This is the front plate of a swinging frame in a glider's dry hull, along which a 12 kg battery slides. Places are sideways and up from the roll axis, in mm. The battery side holds a 22 mm shaft at (0, 0); a ball-screw bearing, 15 mm across and 5 mm wide, at (0, 72); two 12 mm rods with M5 end threads at (±52, 66); a position sensor with an M5 thread at (-26, 72); and a gearmotor at (24, 72) with a 7 mm pilot and M2 threads 6.5 mm above and below. On the front a gear is held by three M4 screws on a 35 mm circle from 60°. Three leads, plugs already fitted, pass at (27, 88) through a snap-in guide with an 11 mm seat. The screw pushes 300 N, or 500 N at its peak, and the roll drive gives 5.5 N m, or 8 N m at its peak. Thirty a year.

Nearly everything here is a hole in one plane, so the plate is laser-cut from 6061-T6. The shaft, pilot and bearing seats are then reamed or bored, because gear centres and the slide's alignment depend on them. The 2.4 mm holes for the motor's screws and the 3.3 mm cores of the M4 threads are too small to laser cleanly in 8 mm plate, so they are drilled.

The bearing sets the thickness: a 5 mm pocket and a 3 mm lip behind it make 8 mm. The lip leaves a 12 mm hole, so it takes the screw's thrust on the outer ring only.

The outline is narrow at the shaft and widens to the rods, with 14 mm corners. Rod and sensor screws are countersunk in the front, where the gears run close by. The gear's three holes are tapped right through. The 11 mm hole for the leads has a 4.4 mm gap to the plate's edge, so they can be laid in sideways with their plugs on. A slot of 56 by 18 mm lies between shaft and ball screw.

The model, in build123d:

```python
"""Fore roll plate."""

import math
from functools import cache
from typing import NamedTuple
from build123d import *

FORE = (0, 0, 1)
AFT = (0, 0, -1)
EDGE = 0.5  # lead-in chamfer
BEARING_GRIP = 0.016
PITCHES = {2: 0.4, 3: 0.5, 4: 0.7, 5: 0.8, 6: 1, 8: 1.25, 10: 1, 12: 1, 11.11: 1.27, 24: 1.5}
CLEARANCE = {2: 2.4, 3: 3.4, 4: 4.5, 5: 5.5, 6: 6.6}


def polar(r, angle, centre=(0, 0)):
    """A place round the hull: the angle runs from the top toward port."""
    return (centre[0] + r * math.sin(math.radians(angle)), centre[1] + r * math.cos(math.radians(angle)))


def circle_of(r, count, first=0, centre=(0, 0)):
    return [polar(r, first + 360 * k / count, centre) for k in range(count)]


def both_sides(*places):
    return [(side * x, y) for x, y in places for side in (1, -1)]


FRAME_T = 10
PLATE_T = 8
SCREW_BEARING = (6, 8.9, 15, 5)
SHAFT_SEAT = 22
RODS = both_sides((52, 66))
SCREW = (0, 72)
PITCH_POT = (-26, 72)
SCREW_GEAR = dict(module=0.8, teeth=40, width=6, hub=16, bore=6)
PITCH_PINION = dict(module=0.8, teeth=20, width=7, hub=13, bore=3)
ROLL_GEAR_SCREWS = circle_of(17.5, 3, 60)


def centres(a, b):
    return a["module"] * (a["teeth"] + b["teeth"]) / 2


PITCH_MOTOR = (SCREW[0] + centres(SCREW_GEAR, PITCH_PINION), SCREW[1])
PITCH_PILOT = 7
PITCH_FACE_R = 6.5
PITCH_MOTOR_SCREWS = circle_of(PITCH_FACE_R, 2, 0, PITCH_MOTOR)
LOOM_ANGLE = 17
LOOM_HOLE_D = 11
LOOM_GAP, LOOM_HOLE = 4.4, polar(92, LOOM_ANGLE)  # the three leads are laid in sideways through the gap, with their plugs on


class Drilling(NamedTuple):
    """A hole: its mouth, its way in, its size (the thread's, if it has a pitch) and its full depth."""
    at: tuple
    along: tuple
    d: float
    depth: float
    pitch: float = 0
    sink: float = 0
    ream: bool = False
    blind: bool = False


def clear(at, along, size, depth, sunk=False):
    return Drilling(tuple(at), tuple(along), CLEARANCE[size], depth, sink=round(2.24 * size + 0.04, 1) * sunk)


def tapped(at, along, size, depth, blind=True):
    return Drilling(tuple(at), tuple(along), size, depth, PITCHES[size], blind=blind)


def reamed(at, along, d, depth):
    return Drilling(tuple(at), tuple(along), d, depth, ream=True)


@cache
def drill_body(d, depth, pitch, sink, blind):
    core = (d - pitch) / 2
    floor = depth + 3 * pitch
    mouth = [(sink / 2 + 0.7, 0.7), (d / 2, (d - sink) / 2)] if sink else [(d / 2, 1.5)]
    end = [(d / 2, -depth), *([(core, -depth), (core, -floor)] if pitch else []), (0, -floor - 0.6 * core)] if blind else [(d / 2, -depth - 1), (0, -depth - 1)]
    with BuildPart() as body:
        with BuildSketch(Plane.XZ):
            Polygon((0, mouth[0][1]), *mouth, *end, align=None)
        revolve(axis=Axis.Z)
    return body.part


def drill(holes):
    """Cuts the holes from the part being built."""
    add([Location(Plane(h.at, z_dir=-Vector(h.along))) * drill_body(h.d, h.depth, h.pitch, h.sink, h.blind) for h in holes], mode=Mode.SUBTRACT)


def half_section(outside, inside=None):
    """A turned shape from its (radius, z) corners; a third number is the radius of the arc that ends there."""
    inside = inside or [(0, outside[0][1]), (0, outside[-1][1])]
    with BuildSketch(Plane.XZ) as section:
        with BuildLine():
            for side in (outside, inside):
                for a, b in zip(side, side[1:]):
                    RadiusArc(a[:2], b[:2], -b[2]) if len(b) > 2 else Line(a[:2], b[:2])
            for end in (0, -1):
                corners = [outside[end][:2], inside[end][:2]]
                if inside[end][0] == 0 < outside[end][0] and inside[end][1] != outside[end][1]:
                    corners.insert(1, (0, outside[end][1]))
                if corners[0] != corners[-1]:
                    Polyline(corners)
        make_face()
    return section.sketch


def bearing_seat(bearing, centre, z, way):
    """A pocket in the face at z, with a lip behind it that touches the outer ring only."""
    r, lip, width = (bearing[2] - BEARING_GRIP) / 2, bearing[2] / 2 - 1.5, bearing[3]
    corners = [(r + EDGE, 0), (r, EDGE), (r, width), (lip, width), (lip, FRAME_T + 1)]
    with BuildPart() as seat:
        revolve(half_section(corners), Axis.Z)
    return Location(Plane((*centre, z), z_dir=way)) * seat.part


def roll_plate_outline(loom=False):
    with BuildSketch() as outline:
        Polygon((-16, -25), (16, -25), (68, 60), (54, 78), (34, 98), (-34, 98), (-54, 78), (-68, 60), align=None)
        fillet(outline.vertices(), 14)
        with Locations((0, 42)):
            SlotOverall(56, 18, mode=Mode.SUBTRACT)
        if loom:
            with Locations(LOOM_HOLE):
                Circle(LOOM_HOLE_D / 2, mode=Mode.SUBTRACT)
                Rectangle(LOOM_GAP, 2 * LOOM_HOLE_D, align=(Align.CENTER, Align.MIN), mode=Mode.SUBTRACT)
    return outline.sketch


ROLL_PLATE_HOLES = [reamed((0, 0, 0), FORE, SHAFT_SEAT, PLATE_T)]
FORE_ROLL_PLATE_HOLES = [*ROLL_PLATE_HOLES, *[clear((*p, PLATE_T), AFT, 5, PLATE_T, sunk=True) for p in [*RODS, PITCH_POT]], reamed((*PITCH_MOTOR, 0), FORE, PITCH_PILOT, PLATE_T),
                         *[clear((*p, 0), FORE, 2, PLATE_T) for p in PITCH_MOTOR_SCREWS], *[tapped((*p, 0), FORE, 4, PLATE_T, blind=False) for p in ROLL_GEAR_SCREWS]]
holes = FORE_ROLL_PLATE_HOLES
loom = True

with BuildPart() as plate:
    extrude(roll_plate_outline(loom), amount=PLATE_T)
    add(bearing_seat(SCREW_BEARING, SCREW, 0, FORE), mode=Mode.SUBTRACT)
    drill(holes)

result = plate.part
```
